Inside each pole of a main breaker, current passes from the cable lug to the fixed contact through this conductor. Datum: axis of the lug's clamping screw, z 0 on the lug's floor; the contact lies toward −y; millimetres.

- 200 A continuously, in air of 40 °C outside the breaker.
- Lug: window 18 wide, y −10 to 12. The cable is pressed onto the conductor with 8.8 kN.
- An M3 screw comes up through the lug's floor at (4, 0), with its tip at z 2.9. It is to hold lug and conductor in the case.
- Contact: 8 x 10, centred at y −41, its underside at z 3.
- Behind it an arc runner, 14 wide, lies at the same level from y −35.5 to −19.5.
- Arc chute: cheeks 20.4 apart straddle the conductor. Ribs of the case stand at y −47.2.
- 60,000 a year.

The contact's seat lies 3 mm above the lug's floor, so a flat 3 mm strip joins them without bends. It is blanked from copper, tapped and silver plated. Silver keeps the pressed joint under the cable low in resistance when it is warm.

The strip is 20 mm wide, as much as the chute's cheeks allow, and carries 200 / 60 = 3.3 A/mm². Ahead of the lug it tapers to a tongue of 17.6 mm, which enters the 18 mm window. There the density is 200 / 53 = 3.8 A/mm², just before the lug takes over.

The tongue reaches through the whole lug, so the cable bears on copper over the lug's full 22 mm. The other end stops 0.2 mm short of the case's ribs and gives contact and runner one flat face to be brazed on.

The M3 thread sits 4 mm off the axis, beside the middle of the cable. Six turns fit in the thickness, and the screw's tip ends 0.1 mm below the surface. The screw is 12 mm long and may be 0.35 mm longer: its tip then stands 0.25 mm proud, and the cable's strands bed round it.

The model, in FreeCAD:

```python
"""Line strap."""

import FreeCAD as App
import Part
from FreeCAD import Vector

SIDES = (-1, 1)
LUG_Y = 71
LUG_BACK = -10
LUG_MOUTH = 12
LUG_FIX_X = 4  # the tip of the screw that holds lug and strap lies beside the middle of the cable
BAR_T = 3
STRAP_W = 20
TONGUE_W = 17.6
STRAP_TAP = 3
CHUTE_YS = (24, 55.7)

LINE_STRAP_OUTLINE = [Vector(s * w / 2, y, 0) for s in SIDES for w, y in
                      [(STRAP_W, CHUTE_YS[0] - LUG_Y), (STRAP_W, LUG_BACK - 3), (TONGUE_W, LUG_BACK - 1), (TONGUE_W, LUG_MOUTH)][::s]]

profile = Part.Face(Part.makePolygon(LINE_STRAP_OUTLINE + LINE_STRAP_OUTLINE[:1]))
strap = profile.extrude(Vector(0, 0, BAR_T))
strap = strap.makeFillet(BAR_T / 2, [e for e in strap.Edges if e.BoundBox.ZLength > BAR_T / 2])
strap = strap.cut(Part.makeCylinder(STRAP_TAP / 2, BAR_T, Vector(LUG_FIX_X, 0, 0)))

result = strap
Part.show(result)
```
